We need a level plate that ties three motor brackets together from below and braces them to the frame. Five a year, outdoors.

Origin at the machine's centre, x right, y to the rear.
- Brackets: they stand on top, with two M5 studs each, 26 and 62 mm out along the headings 180°, 300° and 60° and 39 mm to the left of each heading.
- Struts: 3 mm lugs underneath, M6 screws at (−88.6, −147.0), (182.6, 0) and (−1, 224.6). About 200 N each in a bump.
- Camera hood: underneath, M3 at (±24, 0).
- Arms: 10 mm thick, they swing in upright planes along the three headings. Their pivots are 55 mm out and 49.5 mm above the plate's top, and they go down to 80° below level.
- Forearm rods: keep clear of x > −6 between y = 150 and y = 190.

Everything bolts to one flat level, so this is a flat plate: 10 mm 6061-T6, laser cut, then drilled and tapped in one jig and powder coated. Ten millimetres lets an M6 x 12 screw hold 9 mm of thread after its lug, one and a half diameters, without nuts on top.

The outline is a triangle with its sides 103 mm from the centre, which covers the bracket studs and two of the strut screws. From each side a 26 mm slot runs in to 40 mm from the centre. The 10 mm arm swings through it with 8 mm on either side.

The third strut screw lies outside the triangle, beyond the path of the rods. An arm of the plate goes round that path, with its edge at x = −12.

Three windows take out weight. They leave 12 mm bars along the edges and full lands under the brackets. The stud holes are 5.8 mm, so that six studs on three brackets drop in together.

The part in FreeCAD (millimetres):

```python
"""Cradle."""

import FreeCAD as App
import Part
from FreeCAD import Vector
from math import cos, hypot, radians, sin, tan

HALF = 420  # middle to the centre of a corner tube
SLIM = 16
BAR_TOP = 188
SIDES = ("front", "right", "rear", "left")
AZIMUTHS = (180, 300, 60)
SHOULDER_Z = 606
PLATE = 3
BRACKET_IN = 46.5
FIXING_V = 39
CRADLE_SCREW_U = (26, 62)
CRADLE_HOLE = 5.8
THICK = 10  # aluminium plate of arms, platform and cradle
CRADLE_Z = SHOULDER_Z - BRACKET_IN - PLATE - THICK
CRADLE_IN, CRADLE_TIP, CRADLE_BAR, CRADLE_SEAT, CRADLE_GUSSET = 103, 200, 12, 50, 150
CRADLE_SLOT, CRADLE_SLOT_U = 26, 40  # the arms swing through the cradle
HOOD_EAR = 24
LONG_SLOPE, SHORT_SLOPE = 53, 68
# place along the bar, heading, slope, from the kink to the bolt, the lug's heading
STRUTS = {"front": (82, 302, LONG_SLOPE, 38, 302), "right": (0, 0, SHORT_SLOPE, 75, 0), "rear": (-21, 90, SHORT_SLOPE, 55, 0)}
LUG_REACH = 22
OUTRIGGER = [(-45, 140), (0, 112), (25, 102), (-12, 150), (-12, 192), (8, 213), (34, 213), (34, 237), (-8, 237), (-36, 206)]  # the cradle's arm for the rear strut goes round the sweep of the forearms
FOOT_Z, LUG_Z = BAR_TOP + SLIM / 2, CRADLE_Z - PLATE
Z = Vector(0, 0, 1)


def heading(angle):
    return Vector(cos(radians(angle)), sin(radians(angle)), 0)


def polar(angle, u, v=0, z=0):
    """The point u outward along that heading, v to its left and z high."""
    return heading(angle) * u + heading(angle + 90) * v + Z * z


def on_side(side, along, z):
    return polar(90 * SIDES.index(side) - 90, HALF, along, z)


def lug_screw(side):
    """The lug's screw, on the underside of the cradle."""
    along, angle, slope, foot, lug = STRUTS[side]
    bolt = on_side(side, along, FOOT_Z)
    kink = bolt - heading(angle) * foot
    head = kink + polar(angle, -(LUG_Z - FOOT_Z) / tan(radians(slope)))
    screw = head - heading(lug) * LUG_REACH
    return Vector(screw.x, screw.y, 0)


def plate(points):
    return Part.Face(Part.makePolygon(points + points[:1])).extrude(Z * THICK)


def upright_edges(shape):
    return [e for e in shape.Edges if abs(e.CenterOfMass.z - THICK / 2) < 0.01]


CRADLE_SCREWS = [polar(a, u, FIXING_V) for a in AZIMUTHS for u in CRADLE_SCREW_U]
HOOD_SCREWS = [(-HOOD_EAR, 0), (HOOD_EAR, 0)]
# place and diameter
CRADLE_HOLES = [
    *((p, CRADLE_HOLE) for p in CRADLE_SCREWS),
    *((lug_screw(side), 6) for side in STRUTS),
    *((Vector(x, y, 0), 3) for x, y in HOOD_SCREWS),
]


def cradle_window():
    inner = CRADLE_IN - CRADLE_BAR
    rib = CRADLE_SLOT / 2 + CRADLE_BAR
    end = (2 * inner - CRADLE_GUSSET) * tan(radians(30))
    window = plate([
        Vector(CRADLE_GUSSET, -end, 0),
        Vector(CRADLE_GUSSET, end, 0),
        polar(60, inner, -rib),
        Vector((CRADLE_SEAT + rib) / (2 * cos(radians(30))), CRADLE_SEAT - rib, 0),
        polar(-60, inner, CRADLE_SEAT),
    ])
    return window.makeFillet(5, upright_edges(window))


def cradle_body():
    # triangle with its tips cut off
    tip = (2 * CRADLE_IN - CRADLE_TIP) * tan(radians(30))
    body = plate([polar(a, CRADLE_TIP, v) for a in (0, 120, 240) for v in (-tip, tip)])
    body = body.fuse(plate([Vector(x, y, 0) for x, y in OUTRIGGER])).removeSplitter()
    corners = [
        e for e in upright_edges(body)
        if any(hypot(e.CenterOfMass.x - x, e.CenterOfMass.y - y) < 1 for x, y in OUTRIGGER)
    ]
    return body.makeFillet(6, corners)


slot = Part.makeBox(2 * (CRADLE_IN - CRADLE_SLOT_U), CRADLE_SLOT, THICK, Vector(CRADLE_SLOT_U, -CRADLE_SLOT / 2, 0))
slot = slot.makeFillet(5, upright_edges(slot))
window = cradle_window()

cradle = cradle_body()
for angle in (0, 120, 240):
    cradle = cradle.cut(slot.rotated(Vector(0, 0, 0), Z, angle + 60))
    cradle = cradle.cut(window.rotated(Vector(0, 0, 0), Z, angle))
for at, d in CRADLE_HOLES:
    cradle = cradle.cut(Part.makeCylinder(d / 2, THICK, at))

result = cradle
Part.show(result)
```
